An air cylinder tilts the guide arm of a meat-cutting tool. Its rod eye is held by a pin between two equal lugs on the arm's flat top sheet.

- Rod eye: 16 mm wide, 32 mm outside diameter.
- Pin: 15.95 mm, its axis 24 mm above the sheet.
- The lugs' inner faces are 17 mm apart.
- The top sheet is 6.35 mm stainless steel and may be welded.
- Cylinder: 80 mm bore, 8 bar at most, so up to 4 kN, pushing or pulling. It stands about 11° off square to the sheet, in the lugs' plane.
- Washed down every night, with meat juice in between.
- 80 lugs a year.

Each lug takes half of 4 kN, through a pin 24 mm above its foot. A flat plate of 6.35 mm 304 is ample, and it welds to the stainless sheet without a change of metal. It is laser-cut.

The 16 mm hole bears with 2,000 / (16 × 6.35) = 20 MPa. Beside the hole about 13 mm of metal is left on each side, which sees 12 MPa when the cylinder pulls, and 11 mm stands above it.

The foot is 48 mm long and the plate narrows to a rounded head, 43 mm high in all. The lean of the cylinder puts about 400 N sideways at the pin, or 10 N m at the foot, and the longer weld takes that easily. The hole is drawn at its finished 16 mm, but the laser cuts it at 15.5 mm. It is reamed to size after welding, so that the pin runs straight through both lugs.

The part in build123d (millimetres):

```python
"""Short lug."""

from functools import cache
from build123d import *

SIDE_T = 6.35
PIVOT_D = 16
GUIDE_TOP_Z = -394
GUIDE_RAM = ((-175, -222), (-205, -370))
SHORT_LUG_H = GUIDE_RAM[1][1] - GUIDE_TOP_Z
LUG_FOOT = 48
LUG_R = 19


def outline(points):
    """A face through (x, y) corners; a third number rounds that corner, or chamfers it if negative."""
    if sum(a[0] * b[1] - a[1] * b[0] for a, b in zip(points, [*points[1:], points[0]])) < 0:
        points = points[::-1]
    with BuildSketch() as sketch:
        Polygon(*[p[:2] for p in points], align=None)
        for x, y, size in [p for p in points if len(p) == 3]:
            corner = vertices().sort_by_distance((x, y, 0))[0]
            fillet(corner, size) if size > 0 else chamfer(corner, -size)
    return sketch.sketch


def rounds(places, d, low, high, mode=Mode.ADD):
    add([at * Solid.make_cylinder(d / 2, high - low, Plane.XY.offset(low)) for at in places], mode=mode)


def holes(places, d, low, high=0):
    rounds(places, d, low, high, Mode.SUBTRACT)


def plate(face, thick, *patterns):
    """A flat piece on z = 0; each pattern is a list of places and their holes' diameter."""
    with BuildPart() as part:
        extrude(face, thick)
        for places, d in patterns:
            holes([Pos(at.position.X, at.position.Y) for at in places], d, 0, thick)
    return part.part


def lug(height):
    head = [(s * LUG_R, height + LUG_R, LUG_R - 1) for s in (1, -1)]
    return plate(outline([(-LUG_FOOT / 2, 0), (LUG_FOOT / 2, 0), *head]), SIDE_T, ([Pos(0, height)], PIVOT_D))


@cache
def make_short_lug():
    return lug(SHORT_LUG_H)


result = make_short_lug()
```
